The head of a faceting machine rests on this piece, and the cutter turns it with the fingers to set the depth of cut. Measure from the top face of the collar beneath it, z 0.

The collar carries a male M20 x 1 thread from z 2 to z 19, round the mast. A soft plug in that thread, 3 mm across and centred at z 16, adds drag and should stay covered. A fixed wire, 1.5 mm thick, stands at 15.5 mm radius up to z 15.5, as the mark to read against. The head's flat underside, bored 21 mm and 25.4 wide, sits on top and must never touch the collar's thread.

Wanted: at least 12 mm of travel, readable to 0.05 mm or finer. Load 25 N, downward. Wet fingers and grit. 200 pieces a year.

One turn is 1 mm, so forty ticks give 0.025 mm each. They sit on a plain 23 mm band, 5 mm high at the bottom edge, 1.8 mm apart, with every fourth one longer. The wire's inner side is about 3 mm away.

Above the band the nut is 25 mm across and knurled for wet fingers, still 2 mm clear of the wire. That diameter also carries the head outside its 21 mm bore.

The nut is 20 mm high. Run right down, its top still stands 1 mm above the collar's thread, so the head never meets it. It can rise 14.5 mm before its lower edge uncovers the plug, and the wire still reaches the scale there.

I turn it from C360 brass, mill the ticks and nickel plate it, with the thread masked so that its fit does not change.

CAD program (CadQuery, mm):

```python
"""Height nut."""

import cadquery as cq

EDGE, TICK_D, TICK_DEEP, TICK_SHORT, TICK_LONG = 0.5, 1, 0.2, 3, 4.5  # edge breaks, scale ticks
FINE_D = 20
NUT_D = 25
NUT_H = 20
DIAL_D = 23
DIAL_H = 5
NUT_TICKS = 40


def ticks(d, count, length):
    """Tick cutters around a rim, up from its edge at z = 0."""
    return (
        cq.Workplane("XY")
        .polarArray(d / 2 + TICK_D / 2 - TICK_DEEP, 0, 360, count)
        .circle(TICK_D / 2)
        .extrude(length)
    )


# knurled
grip = (
    cq.Workplane("XY", origin=(0, 0, DIAL_H))
    .circle(NUT_D / 2)
    .extrude(NUT_H - DIAL_H)
    .faces("<Z or >Z")
    .edges()
    .chamfer(EDGE)
)

nut = (
    cq.Workplane("XY")
    .circle(DIAL_D / 2)
    .extrude(DIAL_H)
    .union(grip)
    .cut(cq.Workplane("XY").circle(FINE_D / 2).extrude(NUT_H))
    .cut(ticks(DIAL_D, NUT_TICKS, TICK_SHORT))
    .cut(ticks(DIAL_D, NUT_TICKS // 4, TICK_LONG))  # a long tick at every fourth
)

result = nut
```
